Three sensor cables run up the front right corner of a chemical cabinet, past a pump shelf, to the roof. They need a guard against splashes and snagging.

z is from the site floor. Two 4 mm cables arrive along the right wall at about z 520 and enter from below; spills stay under z 482. The third, 4.5 mm, comes from a door switch whose near side is 41 mm from the right wall and whose top is at z 780. It must join the others above the switch, from the left. The shelf, z 1963 to 1975, can be notched in the corner. The roof's underside is at z 2388, and the cables turn backward below it. Wall and shelf are polypropylene. Quantity: 80 a year.

The corner has two flat walls, so a square tube sits in it best. Polypropylene tube of 25 x 25 x 2 mm, with corners rounded 4, welds to the wall and shelf. It leaves 16 mm beside the door switch. Its 21 mm bore takes the three cables loosely.

It is sawn to 1,720 mm and stands from z 570 to 2290. The lower end is 88 mm above the highest spill and 50 mm above the incoming cables, which gives them room to turn upward. The upper end stops 98 mm under the roof, so they can bend back without a kink. One length passes through the shelf, so there is no joint in the pump room.

The only machining is a 16 mm hole in the left face at z 840, 60 mm above the switch, where its cable enters.

The part in FreeCAD (millimetres):

```python
"""Cable conduit."""

import FreeCAD as App
import Part
from FreeCAD import Vector

CONDUIT, CONDUIT_WALL, CONDUIT_R, CONDUIT_Z, CONDUIT_ENTRY_Z, CONDUIT_ENTRY_D = 25, 2, 4, (570, 2290), 840, 16  # for the sensors' cables
X = Vector(1, 0, 0)


def plate(u0, u1, v0, v1, thickness, radius, z):
    box = Part.makeBox(u1 - u0, v1 - v0, thickness, Vector(u0, v0, z))
    corners = [e for e in box.Edges if e.BoundBox.ZLength > thickness / 2]
    return box.makeFillet(radius, corners)


(low, high), half, inner = CONDUIT_Z, CONDUIT / 2, CONDUIT / 2 - CONDUIT_WALL
part = plate(-half, half, -half, half, high - low, CONDUIT_R, low)
part = part.cut(plate(-inner, inner, -inner, inner, high - low, CONDUIT_R - CONDUIT_WALL, low))
part = part.cut(Part.makeCylinder(CONDUIT_ENTRY_D / 2, CONDUIT_WALL + 1, Vector(-half, 0, CONDUIT_ENTRY_Z), X))

result = part
Part.show(result)
```
